Inside the tilting box of a test table, a sleeve holds the two bearings of the spindle that carries the mounting face, and goes in from below, 20 a year. Heights are above the box's seat for it: the box has a 166.1 mm bore for the first 20 mm and eight M6 threads on a 180 mm circle, with a recess of 194 mm bore and 21 mm free depth below the seat; the bearings, 125 mm outside and 22 mm wide, are centred at 29 and 139 mm, a 105 mm locknut turns from 18 down to 3 mm, and a ring with six M5 screws on a 152 mm circle clamps the outer rings from above, under a roof at 170 mm. With the box on its side the upper bearing carries 0.9 kN and the lower 0.4 kN, the sleeve should lean under 1 arc second, and a motor lead 6 mm thick passes the seat at radius 89 mm, midway between two of the M6 threads.

Both bearings need one true bore, so the sleeve is a single piece of C45 tube, turned, with the 125 mm seat ground in one pass from end to end.

The lower outer ring rests on a 6 mm lip of 114 mm bore. Below it the sleeve opens to 140 mm, which gives the locknut and its spanner room. The top ends 154 mm above the seat, and the tapped holes for the clamping ring are in its end face.

Outside, the sleeve is 166 mm where the box's bore guides it and 164 mm above, so it slides in freely. The wall of 19.5 mm takes the M5 threads and keeps it stiff. The box's bore has 0.1 mm of play and gives no support, so the 0.9 kN acts 139 mm above the seat: bending leans the sleeve by 904 × 139² / (2 × 206,000 × 2.35e7) = 1.8 µrad, and shear, which counts in so short a tube, by 904 / (0.55 × 8,850 × 79,000) = 2.4 µrad. Together that is 4.2 µrad, about 0.9 arc seconds, which leaves 0.6 µrad. The flange's own give is not in this sum, and at roughly 1 µrad it can use that up, so a lean under 1 arc second is not yet shown. Bolt the first sleeve to a stiff plate and pull it sideways with 0.9 kN at the upper bearing: its shift there and at the lower bearing, 110 mm apart, may differ by 0.5 µm at most. If it differs by more, leave the outside at 166 mm right to the top, which saves 0.3 µrad, and make the flange 14 mm thick, for which the recess has room; then measure again.

The 192 mm flange, 12 mm thick, fits the recess. It can be faced to suit the bearings' real widths. A 9 mm hole passes the motor lead.

CAD program (build123d, mm):

```python
"""Roll cartridge. The origin is the middle of its top end, 154 mm above the box's seat, and z points down. Stations count downward from the box's tilt axis, 110 mm above the seat."""

import math
from typing import NamedTuple
from build123d import *

THREAD_PITCH = {3: 0.5, 4: 0.7, 5: 0.8, 6: 1, 8: 1.25, 10: 1.5, 12: 1.75, 16: 2}
TAP_DRILL = {3: 2.5, 4: 3.3, 5: 4.2, 6: 5, 8: 6.8, 10: 8.5, 12: 10.2, 16: 14}
CLEARANCE = {3: 3.4, 4: 4.5, 5: 5.5, 6: 6.6, 8: 9, 10: 11}
COUNTERBORE = {4: 8, 5: 9.5}
SUNK_HEAD = 2.24  # ISO 10642, times the thread
DRILL_POINT = 0.3  # of a 118 degree drill, times its diameter
EDGE = 0.5


class Screws(NamedTuple):
    """A set of screws. Their heads bear at z = seat and look toward +z (way 1) or -z; they pass grip before they take thread."""

    size: int
    length: int
    spots: list
    seat: float
    grip: float
    way: int = 1
    standard: str = "ISO4762"
    sink: float = 0  # depth of the counterbore

    def places(self, origin=0):
        return [Pos(x, y, self.seat - origin) * Rot(0 if self.way > 0 else 180, 0, 0) for x, y in self.spots]


class Bearing(NamedTuple):
    bore: float
    outer: float
    width: float
    balls: int


def polar(radius, angle):
    return radius * math.cos(math.radians(angle)), radius * math.sin(math.radians(angle))


def ring_of(count, diameter, start=0):
    return [polar(diameter / 2, start + 360 * k / count) for k in range(count)]


BOX_BOSS_AT = 90
BOX_SEAT_AT = 110
ROLL_BEARING, ROLL_SPACER, ROLL_BEARING_AT = Bearing(80, 125, 22, 20), 88, -40  # 7016
ROLL_BEARING_END = ROLL_BEARING_AT + 2 * ROLL_BEARING.width + ROLL_SPACER
ROLL_OUTER_LAND = 114
RETAINER_FACE = -56
ROLL_CARTRIDGE_D, ROLL_CARTRIDGE_AT, ROLL_FLANGE_D, ROLL_CARTRIDGE_END, ROLL_NUT_ROOM = 166, -44, 192, 122, 140  # its flange is faced to suit the bearings' real widths
RETAINER_SCREWS = Screws(5, 20, ring_of(6, 152), RETAINER_FACE, ROLL_CARTRIDGE_AT - RETAINER_FACE, -1, "ISO10642")
ROLL_CARTRIDGE_SCREWS = Screws(6, 25, ring_of(8, 180), ROLL_CARTRIDGE_END, ROLL_CARTRIDGE_END - BOX_SEAT_AT)
ROLL_LEAD_SPOT, ROLL_LEAD_HOLE_D = polar(89, 22.5), 9


def station(z):
    return Pos(0, 0, z)


def stepped(start, outside, inside=(), edge=EDGE, origin=None):
    """Half section for a revolve about Z, from station start, which is its origin unless another is given. outside, inside: (diameter, up to station). Outer corners have a lead-in where there is room."""

    def stairs(steps):
        begins = [start] + [end for _, end in steps[:-1]]
        return [(d / 2, z - (start if origin is None else origin)) for (d, end), begin in zip(steps, begins) for z in (begin, end)]

    points = stairs(outside) + stairs(inside or [(0, outside[-1][1])])[::-1]
    outline = []
    for before, here, after in zip(points[-1:] + points[:-1], points, points[1:] + points[:1]):
        a, p, b = Vector(before), Vector(here), Vector(after)
        size = min(edge, 0.45 * (p - a).length, 0.45 * (b - p).length)
        if here[0] > 0 and size > 0.2 and (p - a).cross(b - p).Z > 0:
            outline += [p + (a - p).normalized() * size, p + (b - p).normalized() * size]
        else:
            outline.append(p)
    return Plane.XZ * Face(Wire.make_polygon(outline))


def hole_form(*outline):
    """What a drill, tap or countersink takes out: (diameter, z) from the mouth down."""
    points = [(0, 0, outline[0][1])] + [(d / 2, 0, z) for d, z in outline]
    if outline[-1][0]:
        points.append((0, 0, outline[-1][1]))
    return Solid.revolve(Face(Wire.make_polygon(points)), 360, Axis.Z)


def through_hole(d, depth):
    add(hole_form((d, 0), (d, -depth)), mode=Mode.SUBTRACT)


def tapped_hole(size, engaged, mouth=0):
    """Tapped two pitches past the screw's tip, and drilled two more."""
    pilot, thread = TAP_DRILL[size], mouth - engaged - 2 * THREAD_PITCH[size]
    floor = thread - 2 * THREAD_PITCH[size]
    add(hole_form((size, mouth), (size, thread), (pilot, thread), (pilot, floor), (0, floor - DRILL_POINT * pilot)), mode=Mode.SUBTRACT)


def tapped_holes(screws, origin=0, through=0):
    """The threads for a set of screws: blind, or through a wall of that thickness."""
    with Locations(*[place * station(-screws.grip) for place in screws.places(origin)]):
        if through:
            through_hole(screws.size, through)
        else:
            tapped_hole(screws.size, screws.length - screws.grip)


def clearance_holes(screws, origin=0):
    """The plain, counterbored or countersunk holes that a set of screws passes."""
    d, head = CLEARANCE[screws.size], SUNK_HEAD * screws.size
    if screws.standard == "ISO10642":
        mouth = [(head, 0), (d, (d - head) / 2)]
    elif screws.sink:
        mouth = [(COUNTERBORE[screws.size], screws.sink), (COUNTERBORE[screws.size], 0), (d, 0)]
    else:
        mouth = [(d, 0)]
    with Locations(*screws.places(origin)):
        add(hole_form(*mouth, (d, -screws.grip)), mode=Mode.SUBTRACT)


origin = ROLL_CARTRIDGE_AT
with BuildPart() as cartridge:
    inside = [(ROLL_BEARING.outer, ROLL_BEARING_END), (ROLL_OUTER_LAND, ROLL_BEARING_END + 6), (ROLL_NUT_ROOM, ROLL_CARTRIDGE_END)]
    revolve(stepped(origin, [(ROLL_CARTRIDGE_D - 2, BOX_BOSS_AT - 2), (ROLL_CARTRIDGE_D, BOX_SEAT_AT), (ROLL_FLANGE_D, ROLL_CARTRIDGE_END)], inside), Axis.Z)
    clearance_holes(ROLL_CARTRIDGE_SCREWS, origin)
    tapped_holes(RETAINER_SCREWS, origin)
    with Locations((*ROLL_LEAD_SPOT, ROLL_CARTRIDGE_END - origin)):
        through_hole(ROLL_LEAD_HOLE_D, ROLL_CARTRIDGE_END - BOX_SEAT_AT)

result = cartridge.part
```
